- Upright that carries the turning column of a hand-guided manipulator above its deck.
- Datum: top face of the foot plate, z = 0. The underside of the bearing flange is at z = 427 mm. Both plates are square to the axis.
- A bearing housing's pilot, 120 mm in diameter, hangs 37 mm down from the flange into this part. A shaft nut of 80 mm sits below it.
- Nuts under the flange on a 210 mm circle limit the outside to 180 mm.
- Load: 2.6 kN·m of bending from any side, plus about 2.5 kN downward.
- The arm's end is 2.1 m out. Bending of this part may lower it by 3 mm.
- Indoor factory floor.
- 60 a year.

Stiffness decides the section, and the hanging pilot decides the bore. A round tube is equally stiff whichever way the arm points. I take 140 × 5 mm: its 130 mm bore leaves 5 mm all round the pilot, and its outside stays well inside the nuts.

The section modulus is 69,100 mm³, so 2.6 kN·m gives 38 MPa. That is low enough for S235, which welds easily to both plates. Over 427 mm the tube bends by 0.0011 rad, which lowers the arm's end by 2.3 mm.

It is stock tube sawn square to 427 mm, with no holes or machining. Square ends matter because the two plates sit directly on them.

The part in build123d (millimetres):

```python
"""Pedestal tube."""

from build123d import *

DECK_TOP = 230
COLUMN_D, COLUMN_WALL = 140, 5
FLANGE_T = 15
PED_TOP = 687
outside = COLUMN_D
inside = COLUMN_D - 2 * COLUMN_WALL
high = PED_TOP - DECK_TOP - 2 * FLANGE_T
lead = 0

with BuildPart() as part:
    with BuildSketch():
        Circle(outside / 2)
        if inside:
            Circle(inside / 2, mode=Mode.SUBTRACT)
    extrude(amount=high)
    if lead:
        chamfer(part.edges().filter_by(GeomType.CIRCLE), lead)

result = part.part
```
